Design the carrier for a furnace's heating coil. One lies as the hearth, and the same piece turned over forms the roof.

- Datum: the middle of the face toward the chamber. The chamber is 222 mm wide and 168 mm deep.
- The heating coil has 14 rows, 14 mm apart, running front to back. Each is 9.6 mm in outside diameter and 142.4 mm long, with its axis 7.5 mm behind the face. Wire links join the rows at their ends.
- Two doubled tails leave at the rear, 98 mm either side of the middle and 11.5 mm behind the face.
- Refractory cement will fill the space round the coil.
- Flat fibre board lies 15 mm behind the face.
- The hearth carries 30 N of crucibles. The roof rests on two uprights under its side edges.
- Each coil gives 1.15 kW, and its wire reaches about 1,320 °C. The door is opened hot.
- 2,000 a year.

With the wire at about 1,320 °C the plate runs nearly as hot, which is past cordierite's 1,200 °C. It is alumina ceramic in the porous, mullite-bonded grade C530, because a dense plate would crack when the hot door opens.

The plate is pressed and fired, 219 × 165 × 15 mm. That leaves 1.5 mm on each side of the chamber for firing scatter and growth.

Fourteen grooves, 11 mm wide and 12.5 mm deep, open to the back. The coil can therefore be laid in. Straight walls would drag on the unfired ribs as the press tool withdraws, so the walls of grooves and channels have 2° of draft. They open toward the back, which thins the ribs there from 3 to 2.5 mm. Their round bottoms follow the coil with 0.7 mm of room at each side. Shallower channels, 8 mm wide, take the links and lead the tails out at the rear.

Only 2.5 mm covers the grooves toward the chamber. At 1,150 W / 361 cm² = 3.2 W/cm² and some 2 W/mK, that costs about 40 K. The 2.5 to 3 mm ribs between the grooves and the cement behind the coil back up this thin face.

CAD program (CadQuery, mm):

```python
"""Heating plate, with its chamber face up (+Z) and its rear toward +Y.

The origin is the middle of the plate, 7.5 mm behind the brief's datum.
"""

import cadquery as cq

MOUTH_W = 222
COLLAR_T = 30
COLLAR_Y = 57
HEATER_T = 15
CHAMBER_Y, REAR_Y = COLLAR_Y + COLLAR_T, 255
CHAMBER_L = REAR_Y - CHAMBER_Y
COIL_R = 4
COIL_PITCH = 3.2
COIL_TURNS = 44
COIL_ROWS = 14
ROW_PITCH = 14
COIL_L = COIL_PITCH * COIL_TURNS
ROWS = [(k - (COIL_ROWS - 1) / 2) * ROW_PITCH for k in range(COIL_ROWS)]
TAIL_X = ROWS[-1] + 2 * COIL_R
HEATER_W = MOUTH_W - 3
HEATER_L = CHAMBER_L - 3
GROOVE_W, LINK_W, COVER_T = 11, 8, 2.5
DRAFT, FLARE = 2, 0.25  # degrees, and what they add to each side at the back
BOTH = (-1, 1)


def grooves():
    """The room for a coil in the back of its plate, with draft for the press tool."""
    end, half = COIL_L / 2, GROOVE_W / 2
    mid = HEATER_T / 2 - COVER_T - half  # where the round bottoms meet the walls
    rows = cq.Workplane("XZ", origin=(0, HEATER_L / 2, 0))
    for x in ROWS:
        rows = (
            rows.moveTo(x - half - FLARE, -HEATER_T / 2)
            .lineTo(x - half, mid)
            .threePointArc((x, mid + half), (x + half, mid))
            .lineTo(x + half + FLARE, -HEATER_T / 2)
            .close()
        )
    back = cq.Workplane("XY", origin=(0, 0, -HEATER_T / 2))
    ends = (  # the grooves' end walls lean too
        back.rect(HEATER_W, COIL_L + LINK_W + 2 * FLARE)
        .extrude(HEATER_T, taper=DRAFT)
    )
    room = rows.extrude(HEATER_L).intersect(ends)
    depth = HEATER_T / 2 - COIL_R / 4  # for links and tails
    links = (
        back.rarray(1, COIL_L, 1, 2)
        .rect(2 * TAIL_X + LINK_W + 2 * FLARE, LINK_W + 2 * FLARE)
        .extrude(depth, taper=DRAFT)
    )
    tails = (
        back.pushPoints([(s * TAIL_X, end) for s in BOTH])
        .rect(LINK_W + 2 * FLARE, CHAMBER_L / 2 - end, centered=(True, False))
        .extrude(depth, taper=DRAFT)
    )
    return room.union(links).union(tails)


plate = (
    cq.Workplane("XY")
    .box(HEATER_W, HEATER_L, HEATER_T)
    .edges("|Z")
    .fillet(3)
    .cut(grooves())
)

result = plate
```
